- The back half of the cover round a robot's upper arm, just above the elbow. 40 left and 40 right arms a year, built as mirror images.
- Heights are above the elbow's axis; "across" is along it, from the arm's middle.
- The front half meets it in the arm's middle plane. There the cover is 88 mm wide at 48 high, and 84 at 116.
- Inside, on the arm's outer side, a metal column runs from 22 to 36 mm across. Its rear face is 16 mm behind the middle plane and has M3 threads 28 mm across, at 72 and 104 high.
- The elbow's drum reaches up to 40. A plug on it reaches 50, 26 mm across on the arm's inner side, and a 6.5 mm cable comes to it from behind.
- A plate closes the space above 117.
- Only knocks to bear, indoors.

Left and right arms differ only in the side on which the column stands. One symmetrical part can therefore serve both, if it has screw posts on both sides. That halves the number of different pieces, and in sintered nylon the two spare posts need no extra tooling.

The shell is 2.2 mm thick, runs from 48 to 116 mm above the elbow and bulges 42 mm to the rear. It stops 1 mm short of the plate above.

Four 10 mm posts run inward from the wall to the column's face, 28 mm either side of the middle. Each is bored 6.2 mm from outside, so that a short M3 screw sinks in and clamps only the last 3 mm.

The lower edge has a notch 70 mm wide, up to 63 high. The plug and its cable pass there on whichever side they lie, with 13 mm over the plug.

The model, in build123d:

```python
"""Rear sleeve."""

import functools
import math
from bisect import bisect
from itertools import accumulate
from build123d import *

CLEARANCE = {2: 2.4, 2.5: 2.9, 3: 3.4, 4: 4.5, 5: 5.5, 6: 6.6, 8: 9, 10: 11}
WALL = 2.2
SKIN = 3
POST = 10
COLUMN_WIDTH = 32
SLEEVE_ROWS = ((48, 44, 36, 42, 3), (80, 43, 39, 42, 2.8), (100, 42, 41, 42, 2.7), (116, 42, 42, 42, 2.7))  # above the elbow
SLEEVE_SCREWS = (72, 104)
SLEEVE_SCREW_X = 28


def section(x, y0, y1, z0, z1, n, mid, slope, side):
    """The outline across X at x: y0 to y1 wide at height mid, z0 to z1 high. n: 2 an ellipse, 3 full, 6 nearly square; (above, below) if they differ. Both halves lean in from mid by slope, the draft."""
    y, half, edges = (y0 + y1) / 2, (y1 - y0) / 2, []
    for high, power in zip((z1 - mid, z0 - mid), n if isinstance(n, tuple) else (n, n)):
        if abs(high) < 1e-6:
            edges.append(Edge.make_line((x, y1, mid), (x, y0, mid)))
            continue
        lean = min(slope * abs(high), 0.6 * half)
        turns = [k * math.pi / 400 for k in range(401)]
        rise = [abs(math.sin(t)) ** (2 / power) if 0 < k < 400 else 0 for k, t in enumerate(turns)]
        fine = [Vector(x, y + (half - lean * r) * math.copysign(abs(math.cos(t)) ** (2 / power), math.cos(t)), mid + high * r) for t, r in zip(turns, rise)]
        run = [0, *accumulate((b - a).length for a, b in zip(fine, fine[1:]))]
        spots = [(bisect(run, s := run[-1] * k / 12) - 1, s) for k in range(1, 12)]
        points = [fine[0], *(fine[i] + (fine[i + 1] - fine[i]) * ((s - run[i]) / (run[i + 1] - run[i])) for i, s in spots), fine[-1]]
        ways = [Vector(0, -lean, way * high).normalized() * (run[-1] / 12) for way in (1, -1)]
        edges.append(Edge.make_spline(points, ways, parameters=list(range(13)), scale=False))
    return Wire([edges[side < 0], Edge.make_line((x, y0, mid), (x, y1, mid))] if side else edges)


def rounded(s, depth, how):
    """Rows that close the end s over depth: a "dome", a barrel about "y" or "z" (which narrows at its tip, for draft), or "flat" with an edge of that radius."""
    x, y0, y1, z0, z1, n, mid = s
    y, out = (y0 + y1) / 2, []
    for f in (0.12, 0.2, 0.3, 0.4, 0.5, 0.6, 0.7, 0.8, 0.87, 0.93, 0.97, 0.99, 1):
        fy, fz = {"dome": (f, f), "y": (1, f), "z": (f, 1 - (1 - f) ** 4 * 1.3), "flat": (1, 1)}[how]
        edge = abs(depth) * (1 - f) * (how == "flat")
        out.append((x + depth * (1 - math.sqrt(1 - f * f)), y + (y0 - y) * fy + edge, y + (y1 - y) * fy - edge, mid + (z0 - mid) * fz + edge, mid + (z1 - mid) * fz - edge, n, mid))
    return out


def even(rows):
    """Rows at even steps, on curves that pass through the given ones and never overshoot them: a loft through uneven sections bulges."""
    flat = [(*r[:5], *(r[5] if isinstance(r[5], tuple) else (r[5], r[5])), r[6]) for r in rows]
    steps = [math.hypot(b[0] - a[0], max(abs(v - u) for u, v in zip(a[1:5], b[1:5]))) for a, b in zip(flat, flat[1:])]
    rates = [[(v - u) / h for u, v in zip(a, b)] for a, b, h in zip(flat, flat[1:], steps)]
    slopes = [rates[0], *([2 * p * q / (p + q) if p * q > 0 else 0 for p, q in zip(a, b)] for a, b in zip(rates, rates[1:])), rates[-1]]
    out, count = [], min(max(round(sum(steps) / 15), 20), 40)
    for i in range(count):
        s, k = i * sum(steps) / (count - 1), 0
        while k < len(steps) - 1 and s > steps[k]:
            s, k = s - steps[k], k + 1
        t, h = s / steps[k], steps[k]
        r = [(1 + 2 * t) * (1 - t) ** 2 * a + t * (1 - t) ** 2 * h * p + t * t * (3 - 2 * t) * b + t * t * (t - 1) * h * q for a, b, p, q in zip(flat[k], flat[k + 1], slopes[k], slopes[k + 1])]
        out.append((*r[:5], (r[5], r[6]), r[7]))
    return out


def laid(rows, wall, start, end, past):
    rows = [(*r[:5], r[5] if len(r) > 5 else 2.5, r[6] if len(r) > 6 else (r[3] + r[4]) / 2) for r in rows]
    if wall:
        slope = lambda k, i: (rows[min(k + 1, len(rows) - 1)][i] - rows[max(k - 1, 0)][i]) / (rows[min(k + 1, len(rows) - 1)][0] - rows[max(k - 1, 0)][0])
        rows = [(r[0], *(r[i] + wall * math.hypot(1, slope(k, i)) * (1 if i % 2 else -1) for i in range(1, 5)), *r[5:]) for k, r in enumerate(rows)]
    for way, how in ((1, start), (-1, end)):
        first, rest = (rows[0], rows[1:]) if way > 0 else (rows[-1], rows[-2::-1])
        first = (first[0] + way * (wall if how else -past * bool(wall)), *first[1:])
        rows = ((rounded(first, way * max(how[0] - wall, 1), how[1]) if how else [first]) + rest)[::way]
    return even(rows)


def body(rows, wall=0.0, start=None, end=None, side=0, past=1.0, draft=0.0, at=Plane.XY):
    """A smooth solid along X through rows (x, y0, y1, z0, z1, n, mid); n and mid may be left off; mid = z0 (a flat bottom) is for solid bodies with square or dome ends only.
    start, end: (depth, "dome", "y", "z" or "flat") closes that end inside the first or last x, round or with an edge radius, and the next row lies further in than depth; None cuts it square and leaves it open.
    With wall: the room inside, which runs past an open end. side: 1 or -1 gives only what lies above or below mid; a room then reaches 1 past it, so that a half shell is the one less the other. at: where X, Y and Z lie."""
    rows = [(*r[:6], r[6] - side * bool(wall)) for r in laid(rows, wall, start, end, past)]
    near = [(rows[max(k - 1, 0)], rows[min(k + 1, len(rows) - 1)]) for k in range(len(rows))]
    steep = [min(math.hypot(1, max(abs(b[1] - a[1]), abs(b[2] - a[2])) / (b[0] - a[0])), 4) for a, b in near]
    return Solid.make_loft([at * section(*r, math.tan(math.radians(draft)) * s, side) for r, s in zip(rows, steep)])


UPRIGHT = Plane((0, 0, 0), x_dir=(0, 0, 1), z_dir=(0, -1, 0))


@functools.cache
def upright(rows, wall=0.0, widest=0.0, **ends):
    """A body that is the same left and right, from rows (height, half width, front, back, fullness); it is widest at y = widest."""
    return body([(z, -half, half, -back, front, n, -widest) for z, half, front, back, n in rows], wall, at=UPRIGHT, **ends)


Y = Vector(0, 1, 0)
Z = Vector(0, 0, 1)
FRONT_VIEW = Plane.XZ
FAR = 400  # beyond any piece


def at(origin, z=Z, x=None):
    """A place, by where its origin lies and where its z and x axes point."""
    return Location(Plane(origin, x_dir=x, z_dir=z))


def window(x0, x1, y0, y1, corner=0.0):
    with BuildSketch(mode=Mode.PRIVATE) as sketch:
        with Locations(((x0 + x1) / 2, (y0 + y1) / 2)):
            RectangleRounded(abs(x1 - x0), abs(y1 - y0), corner) if corner else Rectangle(abs(x1 - x0), abs(y1 - y0))
    return sketch.sketch


def bored(places, *section):
    """Cuts a hole of the half section (radius, depth) down from each place."""
    cutter = Solid.revolve(Face(Wire.make_polygon([(0, 0, 0), *((r, 0, -depth) for r, depth in section), (0, 0, -section[-1][1])])), 360, Axis.Z)
    with Locations(*places):
        add(cutter, mode=Mode.SUBTRACT)


def counterbored(places, thread, d, sunk, depth):
    bored(places, (d / 2, 0), (d / 2, sunk), (CLEARANCE[thread] / 2, sunk), (CLEARANCE[thread] / 2, depth))


def sleeve_half(side):
    """Half of the upper arm's cover, about the elbow's axis; side is 1 in front. Posts both ways let one piece fit either arm."""
    outer = upright(SLEEVE_ROWS, side=side)
    with BuildPart() as part:
        add(outer - upright(SLEEVE_ROWS, WALL, side=side))
        for x in (SLEEVE_SCREW_X, -SLEEVE_SCREW_X):
            for z in SLEEVE_SCREWS:
                add(at((x, -side * COLUMN_WIDTH / 2, z), -side * Y) * Solid.make_cylinder(POST / 2, 30) & upright(SLEEVE_ROWS, WALL / 2, side=side))
                counterbored([at((x, -side * (COLUMN_WIDTH / 2 + 30), z), -side * Y)], 3, 6.2, 30 - SKIN, 30)
    return part.part


with BuildPart() as part:
    add(sleeve_half(-1))
    extrude(FRONT_VIEW * window(-35, 35, 0, 63, 8), -FAR, mode=Mode.SUBTRACT)  # cable way

result = part.part
```
